A robot's lift works by turning a ball screw nut, and this pulley hangs under the nut and drives it with up to 2.1 Nm. The nut's turning ring is 50 mm across, with six M4 threads 10 mm deep on a 40 mm circle in its end face; counted down from that face, a 3GT belt (10 mm wide, 384 mm long, from a flanged 48-tooth pulley 110.9 mm away) runs between 1.5 and 13 mm, and another pulley turns at 17 mm. The 25 mm screw shaft passes through the middle, and a fixed support round the ring has a 60 mm bore. 1,000 a year, running true at nearly 4,000 rpm.

The belt closes with 60 teeth here. That is 56.5 mm over the teeth, which fits inside the support's bore with 1.7 mm to spare.

To run true, the pulley is centred by the nut's ring and not by its screws: a 50 mm seat, 2 mm deep, slips over it. Under the tooth roots this leaves a 2.1 mm wall.

The face is 16.5 mm long, from 2 mm above the nut's face to 14.5 mm below it. It covers the belt's whole range and stays 2.5 mm off the pulley beneath. Since that gap is too small for screw heads, they sink into 8 mm counterbores, 6.5 mm deep. A 27 mm bore clears the screw shaft by 1 mm.

The motor's pulley has the flanges, so this one is plain: grooved aluminium bar, sawn, turned and drilled.

CAD program (build123d, mm):

```python
"""Lift pulley, drawn upside down: z = 0 is its upper end, 2 mm above the nut's face, and z runs down from there."""

import math
from collections import namedtuple
from build123d import *

CLEAR = {2.5: 2.9, 3: 3.4, 4: 4.5, 5: 5.5, 6: 6.6, 8: 9}
LEAD_IN = 0.5
NUT_RING = 50
NUT_RING_CIRCLE = 40
Profile = namedtuple("Profile", "name pitch pitch_line back depth groove_r tip_r")
GT3 = Profile("3GT", 3, 0.38, 1.25, 1.17, 0.85, 0.3)
Belt = namedtuple("Belt", "profile small large length width")  # teeth of both pulleys, pitch length
LIFT_BELT = Belt(GT3, 48, 60, 384, 10)  # pulls 72 N at the peak, of 200 allowed
LIFT_FACE = 16.5
PULLEY_SUNK = 2
PULLEY_BORE = 27
PULLEY_COUNTERBORE = (8, 6.5)


def around(circle, count, start=0, x=0):
    """Evenly spaced places on a circle."""
    return [polar(circle / 2, start + k * 360 / count, x) for k in range(count)]


def polar(radius, angle, x=0):
    return x + radius * math.cos(math.radians(angle)), radius * math.sin(math.radians(angle))


def tip_radius(profile, teeth):
    return teeth * profile.pitch / (2 * math.pi) - profile.pitch_line


RING_SCREWS = around(NUT_RING_CIRCLE, 6)
CENTRE = [(0, 0)]


def turned(profile, places=CENTRE, mode=Mode.ADD, on=Plane.XY):
    """A profile of (diameter, z), revolved at each place."""
    with BuildSketch(Plane.XZ) as section:
        Polygon(*[(d / 2, z) for d, z in profile], align=None)
    solid = Solid.revolve(section.sketch.face(), 360, Axis.Z)
    add([on.location * Pos(x, y) * solid for x, y in places], mode=mode)


def disc(d, z0, z1, places=CENTRE, mode=Mode.ADD, on=Plane.XY):
    turned([(0, z0), (d, z0), (d, z1), (0, z1)], places, mode, on)


def holes(d, z0, z1, places=CENTRE, on=Plane.XY):
    disc(d, z0, z1, places, Mode.SUBTRACT, on)


def seat(d, mouth, floor, places=CENTRE):
    """A bore with a lead-in at its mouth."""
    lead = math.copysign(LEAD_IN, floor - mouth)
    turned([(0, mouth), (d + 2 * LEAD_IN, mouth), (d, mouth + lead), (d, floor), (0, floor)], places, Mode.SUBTRACT)


def level(z):
    return Plane.XY.offset(z)


def toothed(profile, teeth):
    """The section of a pulley bar: round-bottomed grooves between rounded lands."""
    tip, groove, corner = tip_radius(profile, teeth), profile.groove_r, profile.tip_r
    hollow, crest = tip - profile.depth + groove, tip - corner
    angle = math.degrees(math.acos((hollow**2 + crest**2 - (groove + corner) ** 2) / (2 * hollow * crest)))
    centre, land = Vector(*polar(crest, angle)), Vector(*polar(tip, angle))
    flank = centre + (Vector(hollow, 0) - centre).normalized() * corner
    shoulder = centre + (flank + land - centre * 2).normalized() * corner
    other = lambda p: Vector(p.X, -p.Y)
    arcs = [
        (other(land), other(shoulder), other(flank)),
        (other(flank), Vector(tip - profile.depth, 0), flank),
        (flank, shoulder, land),
        (land, Vector(*polar(tip, 180 / teeth)), Vector(*polar(tip, 360 / teeth - angle))),
    ]
    return Face(Wire([Edge.make_three_point_arc(*[p.rotate(Axis.Z, k * 360 / teeth) for p in arc]) for k in range(teeth) for arc in arcs]))


def toothing(profile, teeth, z0, z1):
    extrude(level(z0) * toothed(profile, teeth), z1 - z0, dir=(0, 0, 1))


belt = LIFT_BELT
face = LIFT_FACE

with BuildPart() as pulley:
    toothing(belt.profile, belt.large, 0, face)
    seat(NUT_RING, 0, PULLEY_SUNK)
    holes(PULLEY_BORE, 0, face)
    holes(CLEAR[4], 0, face, RING_SCREWS)
    holes(PULLEY_COUNTERBORE[0], face - PULLEY_COUNTERBORE[1], face, RING_SCREWS)

result = pulley.part
```
